- Carries three swinging blades under a robotic mower at 2,500 rpm and must run true.
- Datum: the disc's axis and the lower face of the motor's hub; depths go down, mm.
- Hub: a flange of 32 with a 13.9 pilot below it. Three M4 threads at radius 11.5 take screws from below, with heads 7.6 wide and 2.2 high.
- Blades: 35 x 18 x 0.6, with the pivot 9 from one end. Pivots at radius 84, so that the tips cut at radius 110. The blades swing between depths 6.7 and 7.3.
- Pivot screws: M4, with shoulders that seat at depth 6, in knurled brass inserts 6 long, melted into 5 mm holes.
- Guard above: its underside is 1.5 above the datum out to radius 43, and 4 above it farther out. Screw heads at radius 27 hang down to 0.9 below the datum.
- Each blade pulls outward with 16 N. Motor torque peaks at 0.15 N m. Stones strike the blades.
- A blade that has folded back must not stick out.
- Wet grass. 60,000 a year.

The folded blade sets the diameter. Its short end then reaches radius 93.4, so a disc of 190 mm covers it. The pulls are small, and glass-filled polypropylene, 3 mm thick, carries them and sheds wet grass.

The underside is flat, so that grass finds nothing to pack against. Only the middle is raised by 3 mm, up to the hub, and the screw heads sit inside this recess.

Stiffness comes from above: a low rim and six ribs, 2 mm high. The ribs start at radius 33, outside the guard's screw heads. At each pivot an 11 mm boss makes the disc 6.5 mm deep, enough for the whole insert.

The disc is gated in its centre bore, so that it fills evenly in all directions and runs true. The gate is then drilled out to 14 mm, which fits the hub's pilot with 0.1 mm of play.

The model, in OpenSCAD:

```openscad
// Cutting disc. z runs up from the ground, with the cutter at its highest; the hub's lower face, the brief's datum, lies at z = 57.

$fn = 96;
eps = 0.01;

CUT_WIDTH = 220;
DRAFT = 1;
CLEAR = 4.5;
DISC_D = 190;
DISC_BORE = 14;
DISC_Z = 51;
DISC_T = 3;
DISC_RISE = 3;
BLADE = [35, 18, 0.61];
BLADE_EYE = 9;
BLADE_R = CUT_WIDTH / 2 - (BLADE[0] - BLADE_EYE);
DISC_HUB_SCREW_R = 11.5;

HUB_Z = DISC_Z + DISC_T + DISC_RISE;
top = DISC_Z + DISC_T;

// An upright round of diameter d at its tip, which grows by the draft toward its root.
module post(root, tip, d, draft = DRAFT) {
    translate([0, 0, root])
        cylinder(h = tip - root, r1 = d / 2 + (tip - root) * tan(draft), r2 = d / 2);
}

module bore(z0, z1, d) {
    translate([0, 0, z0 - eps])
        cylinder(h = z1 - z0 + 2 * eps, d = d);
}

module block(x0, x1, y0, y1, root, tip) {
    translate([x0, y0, root])
        cube([x1 - x0, y1 - y0, tip - root]);
}

// Copies of the children, evenly spread around the axis at radius r.
module evenly(count, first = 0, r = 0) {
    for (k = [0 : count - 1])
        rotate([0, 0, first + 360 * k / count])
            translate([r, 0, 0])
                children();
}

module disc() {
    difference() {
        union() {
            rotate_extrude($fn = 360)
                polygon([
                    [DISC_BORE / 2, top],
                    [16.5, top],
                    [18, DISC_Z],
                    [DISC_D / 2, DISC_Z],
                    [DISC_D / 2 - 0.2, top + 2.5],
                    [DISC_D / 2 - 2.4, top + 2.5],
                    [DISC_D / 2 - 2.6, top],
                    [20.5, top],
                    [19, HUB_Z],
                    [DISC_BORE / 2, HUB_Z]
                ]);
            evenly(3, r = BLADE_R)
                post(top - eps, DISC_Z + 6.5, 11);
            evenly(6, 30)
                block(33, DISC_D / 2 - 2, -1, 1, top - eps, top + 2);
        }
        evenly(3, r = BLADE_R)
            bore(DISC_Z, DISC_Z + 7, 5);
        evenly(3, 60, DISC_HUB_SCREW_R)
            bore(top, HUB_Z, CLEAR);
    }
}

disc();
```
